A vertical-landing drone stands on two skids, and at the front a pair of struts joins them to the pod's belly; this part connects both struts to the belly. In mm, x is from the centreline, y aft from the rotors' midpoint and z from the ground. The belly is 1.2 mm plastic, at z 121 on the centreline and 126 at x 38, and a block inside backs it out to x ±28. Four M4 threads in the block lie at x ±7, y -150 and -116. The struts are 20 mm tubes, whose axes run from x ±24, y -134, z 113 to the skids at x ±95, y -115, z 15. If one skid lands first at 3 g, it takes 368 N. The drone balances near y 0 and the skid's rear strut meets it at y 227, so the front strut pushes up with 244 N. The landing gear has to come off for repair with a hex key. It sees dust and stones, and 120 a year are needed.

The struts splay 36° and rake 9°, and the top has to fit a curved belly. Milling that takes several set-ups, and a mould costs too much for 120 a year, so it is printed in PA12 powder.

Each socket is 45 mm deep with a 20.2 mm bore, which leaves 0.1 mm all round for glue. Its wall grows from 3 mm near the mouth to 3.6 mm at the inner end. A 6 mm web joins the two sockets under the belly, so when both skids land together, their opposite bending cancels inside the bracket.

The saddle is 46 mm long and reaches 38 mm to each side. The thin belly gives way beyond the block, so one strut's 244 N tips the bracket about the block's edge at x 28, with 16.3 N m, and the four screws hold it with at most about 170 N each. The screw heads bear on a flat at z 116, with nearly 5 mm of nylon above it. The top follows the belly with a 0.15 mm gap.

CAD program (FreeCAD, mm):

```python
"""Gear bracket."""

import math
import FreeCAD as App
import Part
from FreeCAD import Vector

BOND = 0.15  # gap between the belly and the bracket
SKIRT = 6  # the pod's left half is drawn on this far past the centreline
DRAFT = math.tan(math.radians(3))  # each half of the pod tapers so much away from the centreline, for moulding
M4_CLEAR = 4.5
POD = [  # y, half width, belly, crown, widest line, fullness below and above it
    (-552, 9, 175, 193, 184, 2, 2), (-535, 21, 162, 212, 187, 2, 2), (-505, 37, 146, 236, 191, 2.1, 2.1),
    (-460, 54, 133, 260, 196, 2.3, 2.2), (-390, 72, 123, 282, 202, 2.6, 2.4), (-290, 84, 121, 295, 205, 2.8, 2.7),
    (-180, 90, 121, 300, 205, 2.8, 3.3), (-80, 90, 121, 301, 205, 2.8, 4.6), (10, 90, 121, 297, 205, 2.8, 4.8),
    (100, 90, 121, 284, 205, 2.8, 4), (220, 71, 139, 260, 203, 2.5, 2.9), (300, 49, 156, 244, 202, 2.2, 2.3),
    (358, 29, 173, 231, 202, 2, 2)]
NOSE_Y, TAIL_END_Y = POD[0][0], POD[-1][0]
GEAR_Y = {"front": -133, "rear": 207}
GEAR_RISE = {"front": 0, "rear": 13}
STRUT_TOP = Vector(24, -1, 113)
STRUT_RAKE = 9
STRUT_SOCKET = 45
GEAR_TUBE = 20
SKID_X = 95
SKID_Z = 15
GEAR_SCREWS, BRACKET_Z = (14, 34), 116


def between(rows, at):
    """The row at a place between the given ones, on curves that never overshoot them."""
    k = min(max(sum(r[0] <= at for r in rows) - 1, 0), len(rows) - 2)
    step = rows[k + 1][0] - rows[k][0]
    t, values = (at - rows[k][0]) / step, []
    for i in range(1, len(rows[0])):
        rates = [(b[i] - a[i]) / (b[0] - a[0]) for a, b in zip(rows, rows[1:])]
        pairs = (rates[max(k - 1, 0)], rates[k]), (rates[k], rates[min(k + 1, len(rates) - 1)])
        p, q = (2 * a * b / (a + b) if a * b > 0 else 0 for a, b in pairs)
        if not 0 <= t <= 1:
            values.append(rows[k][i] + rates[k] * step * t)
            continue
        values.append((1 + 2 * t) * (1 - t) ** 2 * rows[k][i] + t * t * (3 - 2 * t) * rows[k + 1][i] + step * t * (1 - t) * ((1 - t) * p - t * q))
    return values


def stations(rows, longest):
    """The rows' places, with more between them where they lie far apart."""
    places = [rows[0][0]]
    for a, b in zip(rows, rows[1:]):
        count = math.ceil((b[0] - a[0]) / longest)
        places += [a[0] + (b[0] - a[0]) * (i + 1) / count for i in range(count)]
    return places


def inset_by(rows, at, wall):
    """How far each size of a row moves in for that wall: further where the outline slopes."""
    return [wall * math.hypot(1, (b - a) / 2) for a, b in zip(between(rows, at - 1), between(rows, at + 1))]


def quarter(depth, half, fullness, start, count=9):
    """Evenly spaced points (height, across) on a quarter section with draft, from the height start up to its crown."""
    fine = [(start, half - DRAFT * start)] if start < 0 else []
    for k in range(201):
        turn = k * math.pi / 400
        height = depth * math.sin(turn) ** (2 / fullness)
        fine.append((height, (half - DRAFT * height) * (math.cos(turn) ** (2 / fullness) if k < 200 else 0)))
    run = [0]
    for a, b in zip(fine, fine[1:]):
        run.append(run[-1] + math.dist(a, b))
    points = []
    for k in range(count):
        s = run[-1] * k / count
        i = sum(r <= s for r in run) - 1
        points.append(tuple(a + (b - a) * (s - run[i]) / (run[i + 1] - run[i]) for a, b in zip(fine[i], fine[i + 1])))
    return [*points, fine[-1]]


def arch(points):
    """A closed section: a smooth curve through the points, and its chord."""
    curve = Part.BSplineCurve()
    curve.interpolate(Points=points, Parameters=[float(i) for i in range(len(points))])
    return Part.Wire([curve.toShape(), Part.makeLine(points[-1], points[0])])


def pod_points(y, wall, start=-SKIRT):
    """(x, z) round the left side of the pod, from the belly to the crown."""
    half, belly, crown, mid, below, above = between(POD, y)
    in_half, in_belly, in_crown = inset_by(POD, y, wall)[:3]
    # the quarter's height runs across the pod, its width up and down
    lower = quarter(half - in_half, mid - belly - in_belly, below, start)
    upper = quarter(half - in_half, crown - mid - in_crown, above, start)
    return [(x, mid - v) for x, v in lower] + [(x, mid + v) for x, v in upper[-2::-1]]


def pod_height(x, y, wall=0.0, up=True):
    """Height of the pod's crown or belly at a place in plan."""
    half, belly, crown, mid, below, above = between(POD, y)
    in_half, in_belly, in_crown = inset_by(POD, y, wall)[:3]
    rise, fullness = (crown - mid - in_crown, above) if up else (mid - belly - in_belly, below)
    height = (rise - DRAFT * abs(x)) * (1 - (abs(x) / (half - in_half)) ** fullness) ** (1 / fullness)
    return mid + height if up else mid - height


def pod_side(wall):
    """The pod's left side, so far inside its skin. It runs on past the pod's nose and tail."""
    places = [NOSE_Y - 3, *stations(POD, 31)[1:-1], TAIL_END_Y + 8]
    sections = [arch([Vector(x, y, z) for x, z in pod_points(y, wall)]) for y in places]
    return Part.makeLoft(sections, True, False, False, 8)


def grid(pitch):
    return [(i * pitch[0] / 2, j * pitch[1] / 2) for i in (-1, 1) for j in (-1, 1)]


def strut_run(end):
    """From the top of a left strut to the skid's axis."""
    out, down = SKID_X - STRUT_TOP.x, STRUT_TOP.z + GEAR_RISE[end] - SKID_Z
    return Vector(out, math.hypot(out, down) * math.tan(math.radians(STRUT_RAKE)), -down)


def plate(points, y, half):
    """A plate with that (x, z) outline, reaching half to each side of y."""
    outline = [Vector(x, y - half, z) for x, z in points]
    return Part.Face(Part.makePolygon(outline + outline[:1])).extrude(Vector(0, 2 * half, 0))


end = "front"

y, flat, bore, half = GEAR_Y[end], BRACKET_Z + GEAR_RISE[end], GEAR_TUBE / 2 + 0.1, GEAR_SCREWS[1] / 2 + 6
top = STRUT_TOP + Vector(0, GEAR_Y[end], GEAR_RISE[end])
along = strut_run(end).normalize()

saddle = plate([(0, flat), (20, flat), (38, pod_height(38, y - half, up=False) - 2.5), (38, flat + 30), (0, flat + 30)], y, half)
rib = plate([(0, flat - 20), (32, flat - 20), (20, flat), (0, flat)], y, 3)
sleeve = Part.makeCone(bore + 3.8, bore + 3, STRUT_SOCKET + 12, top + along * -12, along)
bracket = saddle.fuse(rib).removeSplitter().fuse(sleeve).removeSplitter()

bracket = bracket.cut(Part.makeCylinder(bore, STRUT_SOCKET, top, along))
bracket = bracket.cut(Part.makeCone(bore, bore + 1, 1, top + along * (STRUT_SOCKET - 0.6), along))
bracket = bracket.cut(pod_side(-BOND))
bracket = bracket.fuse(bracket.mirror(Vector(0, 0, 0), Vector(1, 0, 0))).removeSplitter()

for dx, dy in grid(GEAR_SCREWS):
    bracket = bracket.cut(Part.makeCylinder(M4_CLEAR / 2, 30, Vector(dx, y + dy, flat)))

result = bracket.removeSplitter()
Part.show(result)
```
